- The pivot between a toy's plastic crank and its wooden leg; the leg turns on it once per stride.
- Datum: the inner face of the crank's boss. The boss is 7.5 mm long, with a press bore that is 1.9 mm over its six crush ribs, 1.98 mm between them, and has 0.3 mm lead-ins. The pin goes in from the datum side.
- Next comes the leg, 2.5 mm thick with a 2.2 mm hole and 0.3 mm of play on each side.
- Two soft collars, each 3 mm long with a 1.9 mm bore, are pushed on by a child to keep the leg in place.
- In a tug the leg loads the pin with 11 N across and pulls it outward with 12 N.
- A fixed panel stands 2.4 mm inside the datum.
- Indoor use; 40,000 a year.

The outward pull decides the shape. Friction in a plastic boss should not be all that resists it, so the pin has a head that bears on the boss's inner face. The head is 3.6 mm across and 1 mm high, leaving 1.4 mm to the panel.

The shank is 2 mm, to suit the 1.9 mm bores and run freely in the leg. Boss, leg, play and collars take up 16.6 mm. A 20 mm shank leaves 3.4 mm to start the collars on, and a 0.3 mm chamfer leads them in.

Bending is slight: with the leg pulled against the collars, 11 N acts 1.85 mm beyond the boss, so 20 N·mm gives 26 MPa.

C45 wire is cold headed, which forms the head without cutting. The small cone left under the head lies in the bore's lead-in, so the head seats flat.

The model, in CadQuery:

```python
"""Crank pin."""

import cadquery as cq

SHAFT_D, SHAFT_LEAD = 2, 0.3
PIN_L, PIN_HEAD_D, PIN_HEAD_H, PIN_NECK = 20, 3.6, 1, 0.2
PIN_PROFILE = [(0, -PIN_L), (SHAFT_D / 2 - SHAFT_LEAD, -PIN_L), (SHAFT_D / 2, SHAFT_LEAD - PIN_L), (SHAFT_D / 2, -PIN_NECK), (SHAFT_D / 2 + PIN_NECK, 0),
               (PIN_HEAD_D / 2, 0), (PIN_HEAD_D / 2, PIN_HEAD_H - SHAFT_LEAD), (PIN_HEAD_D / 2 - SHAFT_LEAD, PIN_HEAD_H), (0, PIN_HEAD_H)]

result = cq.Workplane("XZ").polyline(PIN_PROFILE).close().revolve(360, (0, 0, 0), (0, 1, 0))
```
